- Link between a hoist's hook and a lifting tool.
- Datum: the axis of the tool's top bar, an M30 threaded bar. A nut on each side, 46 mm across flats, clamps the link square to the bar, and moving them levels the tool.
- The hook's seat is 177 mm above the datum. The hook is 18 mm thick and lies in line with the bar. Its body reaches 24 mm below the seat, and its bowl is 40 mm wide.
- To come off the hook, the link must rise 34 mm over the tip.
- Worst load: 1.5 kN, when the tool catches and the hoist pulls at its limit.
- Hooked on and off by hand, indoors.
- 120 a year.

A flat plate with a hole and an eye does this job, so it is laser-cut from 10 mm S355. Ten millimetres sits easily in the 40 mm bowl and lets the hook swing.

The eye is 38 mm wide for the 18 mm hook. It is 115 mm long, because the hook's body needs 24 mm below the seat and another 34 mm when the link is lifted off; the rest is spare.

The band over the eye is 16 mm high. Taken as a simple beam over 38 mm, 1.5 kN bends it with 33 MPa. The two 14 mm legs see about 5 MPa in a straight pull. A tool that catches to one side tilts, and since the nuts hold the link square to the bar, the legs then bend across their 10 mm. At the very worst the 1.5 kN pulls square to the plate, 101 mm from the lower end of the legs' straight part. That makes 152 N m on a section of 28 x 10 mm, or about 330 MPa, still under the 355 MPa at which S355 yields.

At 66 mm wide, the plate backs the whole of each nut. The bar's hole is 30.8 mm, so the plate slides along the thread for levelling. Tumbling takes off the sharp edges, and zinc protects it where paint would chip.

The part in FreeCAD (millimetres):

```python
"""Hanger, drawn lying flat: the bar's axis is z, and y points up to the hook. Names in _Z are heights from the floor."""

import FreeCAD as App
import Part
from FreeCAD import Vector

SWIVEL_PLAY = 1
CLEVIS_L = 40
CLEVIS_PIN = 10
LOWER_SWIVEL_Z = 1483
HOOK_PIN_Z = LOWER_SWIVEL_Z - SWIVEL_PLAY - CLEVIS_L + CLEVIS_PIN
HOOK_SEAT = 100
BAR_Z = 1175
BAR_D = 30
HANGER_T = 10
HANGER_W = 66
EYE_W = 38
EYE_L = 115
EYE_TOP = 16


def rounded_plate(width, length, radius, y):
    """A plate centred on x, from y upwards, with its upright edges rounded."""
    plate = Part.makeBox(width, length, HANGER_T, Vector(-width / 2, y, 0))
    upright = [e for e in plate.Edges if e.BoundBox.ZLength > HANGER_T / 2]
    return plate.makeFillet(radius, upright)


eye = HOOK_PIN_Z - HOOK_SEAT - BAR_Z
part = rounded_plate(HANGER_W, HANGER_W / 2 + eye + EYE_TOP, 28, -HANGER_W / 2)
part = part.cut(rounded_plate(EYE_W, EYE_L, 14, eye - EYE_L))
part = part.cut(Part.makeCylinder(BAR_D / 2 + 0.4, HANGER_T))

result = part
Part.show(result)
```
